This vessel holds 22.5 L of pesticide or liquid fertiliser under a spraying drone. On the drone's upright axis, with the body's underside as z = 0 and y 10° clockwise of aft, seen from above, five M6 screws with 18 mm washers go up at radius 200, at 30, 150, 210, 270 and 330°, through 11 mm sleeves. Four 36 mm legs stand upright at radius 171.5, at 45° and every 90°. At z = −135 they bend outward by 35°, on a 108 mm radius, and they go in from below. Bars 5 mm thick lie between vessel and body. Room: radius 260, aft to 400, down to −200. A boom passes 248 mm behind the axis, so filling happens aft of it. Bought necks need holes of 50 mm for filling and 18 mm for draining and suction. Expect 3 g when full, and 100 N m from a leg in a hard landing. 150 a year.

A closed, chemical-proof hollow with legs and screws passing through it suits rotomoulded polyethylene, 3 mm thick, at 150 a year.

The round body is 460 mm across and 159 mm deep. Each leg has a dry tunnel, open straight down, with 0.3 mm of play inward and to each side at its top. Each screw has a 36 mm wide flute from below and a 12 mm hole moulded through the ledge above it, so no leg or screw pierces a wet wall.

Polyethylene shrinks tight onto the cores of tunnels and flutes, and without draft it would lock there. So their upright walls have 1°, widening downward. Over 159 mm that adds 2.8 mm a side at a tunnel's mouth, and 2.2 mm on the outer side at the knee. I ask the leg's designer for a tapered liner that fills this, thinning to nothing toward the vessel's top. At the floor, 11 mm stay between a flute and the tunnel beside it, more than three walls, so powder still gets in.

The draft also costs about 0.2 L. A body 456 mm across holds 22.6 L without draft, and would fall to 22.4 L with it; 460 mm across adds 0.3 L.

A tower 100 mm wide at the tail takes the filler, 302 mm from the axis. Its foot runs on as a gutter, 9 mm below the floor and past the middle, where the last liquid gathers for suction and drain.

A 276 mm opening, routed in the top, lets baffles in; a 3 mm polyethylene cover, 296 mm across, is then welded over it. I expect 22.7 L, to be measured; the tunnels' hold on a leg in its liner is to be tested too.

The model, in FreeCAD:

```python
"""Tank. z = 0 is the ground, 340 mm below the body's underside."""

import math
import FreeCAD as App
import Part
from FreeCAD import Vector

TANK_WALL = 3
TANK_BOTTOM, TANK_TOP, TANK_WAIST, TANK_R, TANK_BULGE, TANK_KNUCKLE, TANK_EDGE = 176, 335, 285, 230, 205, 46, 5
FLUTES, FLUTE_R, FLUTE_W, FLUTE_TOP = (30, 150, 210, 270, 330), 188, 36, 324
TANK_SCREW_R = 200
SLEEVE_HOLE_D = 12
TANK_HATCH_R = 138
SPOUT_W, SPOUT_Y, SPOUT_Z = 100, (-42, 338), (167, 329)        # filler tower at the tail; its foot runs on as a gutter past the middle of the floor
FILLER_Y, FILLER_D, OUTLET_Z, OUTLET_D, TANK_DRAIN_D = 302, 50, 186, 18, 18
LEG_D = 36
LEG_SPLAY = 35
FOOT_R = 315
LEG_R = 171.5
LEG_BEND = 108
TUNNEL_PLAY = 0.3                            # at the tank's top; a tapered liner on the leg fills what the draft adds below
DRAFT = 1                                    # degrees, on the upright walls of tunnels and flutes, which shrink onto their cores
KNEE_Z = (FOOT_R - LEG_R) / math.tan(math.radians(LEG_SPLAY))
UP = Vector(0, 0, 1)


def sin(a):
    return math.sin(math.radians(a))


def cos(a):
    return math.cos(math.radians(a))


def polar(r, a):
    return r * cos(a), r * sin(a)


def widening(depth):
    """What the draft adds to each side at this depth."""
    return depth * sin(DRAFT) / cos(DRAFT)


def rounded_rectangle(centre, length, width, r):
    """A level wire, centred on this point."""
    a, b = length / 2 - r, width / 2 - r
    arcs = [Part.makeCircle(r, centre + Vector(x, y, 0), UP, start, start + 90)
            for x, y, start in ((a, b, 0), (-a, b, 90), (-a, -b, 180), (a, -b, 270))]
    edges = []
    for k, arc in enumerate(arcs):
        following = arcs[(k + 1) % 4]
        edges += [arc, Part.makeLine(arc.Vertexes[-1].Point, following.Vertexes[0].Point)]
    return Part.Wire(edges)


def corner_arc(centre, r, start, end):
    """The arc about centre between two unit directions."""
    middle = (start + end).normalize()
    return Part.Arc(centre + start * r, centre + middle * r, centre + end * r).toShape()


def new_edges(shape, *parents):
    """The shape's edges that lie on no edge of its parents."""
    old = Part.Compound([e for p in parents for e in p.Edges])

    def is_new(e):
        first, last = e.FirstParameter, e.LastParameter
        return all(Part.Vertex(e.valueAt(first + t * (last - first))).distToShape(old)[0] > 0.001
                   for t in (0.3, 0.6))

    return [e for e in shape.Edges if is_new(e)]


LEG_ANGLES = [45 + 90 * k for k in range(4)]


def flute_form(inset):
    """The room of one screw flute, along +x; it widens downward."""
    low, high = TANK_BOTTOM - 16, FLUTE_TOP + inset
    foot = inset + widening(FLUTE_TOP - low)
    head = foot - widening(high - low)
    flute = Part.makeLoft([
        rounded_rectangle(Vector(FLUTE_R + 40, 0, z), 80 + 2 * grow, FLUTE_W + 2 * grow, 14 + grow)
        for z, grow in ((low, foot), (high, head))], True, True)
    return flute.makeFillet(2 + inset, [e for e in flute.Edges if e.CenterOfMass.z > high - 0.01])


def tunnel_form(inset):
    """The room of one leg, along +x: it fits over the knee and its liner, and is open straight down, where it widens."""
    r, slope = LEG_D / 2 + inset, sin(LEG_SPLAY) / cos(LEG_SPLAY)
    low, high, inner = TANK_BOTTOM - 16, TANK_TOP + 10, LEG_R - r - TUNNEL_PLAY
    half, wide, narrow = r + TUNNEL_PLAY, widening(TANK_TOP - low), widening(TANK_TOP - high)
    knee_z = KNEE_Z + r * sin(LEG_SPLAY / 2) / cos(LEG_SPLAY / 2)
    knee = (LEG_R + r + widening(TANK_TOP - knee_z), knee_z)

    points = [(inner - wide, low), (knee[0] + (knee[1] - low) * slope, low), knee, (LEG_R + r + narrow, high), (inner - narrow, high)]
    outline = Part.makePolygon([Vector(x, -LEG_D, z) for x, z in points + points[:1]])
    side = Part.Face(outline).extrude(Vector(0, 2 * LEG_D, 0))
    bend = Vector(knee[0], 0, knee[1])
    side = side.makeFillet(LEG_BEND - r, [e for e in side.Edges if e.CenterOfMass.distanceToPoint(bend) < 0.01])

    points = [(-half - wide, low), (half + wide, low), (half + narrow, high), (-half - narrow, high)]
    outline = Part.makePolygon([Vector(0, y, z) for y, z in points + points[:1]])
    front = Part.Face(outline).extrude(Vector(FOOT_R, 0, 0))

    tunnel = side.common(front)
    return tunnel.makeFillet(r - 2, [e for e in tunnel.Edges if e.BoundBox.ZLength > 1])


def spout_form(inset):
    """The filler tower and its gutter, set in by inset."""
    low, high = SPOUT_Z[0] + inset, SPOUT_Z[1] - inset
    outline = rounded_rectangle(Vector(0, sum(SPOUT_Y) / 2, low), SPOUT_W - 2 * inset,
                                SPOUT_Y[1] - SPOUT_Y[0] - 2 * inset, 22 - inset)
    spout = Part.Face(outline).extrude(Vector(0, 0, high - low))
    spout = spout.makeFillet(6 - inset, [e for e in spout.Edges if e.CenterOfMass.z > high - 0.01])
    return spout.makeFillet(5 - inset, [e for e in spout.Edges if e.CenterOfMass.z < low + 0.01])


def body_form(inset):
    """The round body, set in by inset."""
    bulge = Vector(0, TANK_BULGE - TANK_R, TANK_WAIST)

    def rounding_centre(z, r):
        return Vector(0, bulge.y - math.sqrt((TANK_BULGE - r) ** 2 - (z - bulge.z) ** 2), z)

    knuckle = rounding_centre(TANK_BOTTOM + TANK_KNUCKLE, TANK_KNUCKLE)
    edge = rounding_centre(TANK_TOP - TANK_EDGE, TANK_EDGE)
    knuckle_r, edge_r = TANK_KNUCKLE - inset, TANK_EDGE - inset
    to_knuckle, to_edge = (knuckle - bulge).normalize(), (edge - bulge).normalize()
    lines = Part.makePolygon([
        edge + UP * edge_r,
        Vector(0, 0, TANK_TOP - inset),
        Vector(0, 0, TANK_BOTTOM + inset),
        knuckle - UP * knuckle_r])
    wall = Part.Arc(knuckle + to_knuckle * knuckle_r,
                    bulge - Vector(0, TANK_BULGE - inset, 0),
                    edge + to_edge * edge_r).toShape()
    side = Part.Wire(lines.Edges + [
        corner_arc(knuckle, knuckle_r, Vector(0, 0, -1), to_knuckle),
        wall,
        corner_arc(edge, edge_r, to_edge, UP)])
    return Part.Face(side).revolve(Vector(0, 0, 0), UP, 360)


def tank_form(inset):
    """The tank's skin, set in by inset."""
    body, spout = body_form(inset), spout_form(inset)
    form = body.fuse(spout)
    form = form.makeFillet(3 + inset, new_edges(form, body, spout))
    for room, angles in ((flute_form(inset), FLUTES), (tunnel_form(inset), LEG_ANGLES)):
        rooms = [room.rotated(Vector(0, 0, 0), UP, a) for a in angles]
        before = form
        form = before.cut(rooms)
        if inset:
            form = form.makeFillet(1.4, new_edges(form, before, *rooms))
    # moulded through, so that the sleeves stay dry
    return form.cut([Part.makeCylinder(SLEEVE_HOLE_D / 2 + inset, 14, Vector(*polar(TANK_SCREW_R, a), FLUTE_TOP - 1))
                     for a in FLUTES])


tank = tank_form(0).cut(tank_form(TANK_WALL))
depth = 3 * TANK_WALL
openings = [Part.makeCylinder(TANK_HATCH_R, depth, Vector(0, 0, TANK_TOP - depth / 2))]
for z, d in zip(SPOUT_Z, (TANK_DRAIN_D, FILLER_D)):
    openings.append(Part.makeCylinder(d / 2, depth, Vector(0, FILLER_Y, z - depth / 2)))
openings.append(Part.makeCylinder(OUTLET_D / 2, depth, Vector(0, SPOUT_Y[1] - depth / 2, OUTLET_Z), Vector(0, 1, 0)))
tank = tank.cut(openings)

result = tank
Part.show(result)
```
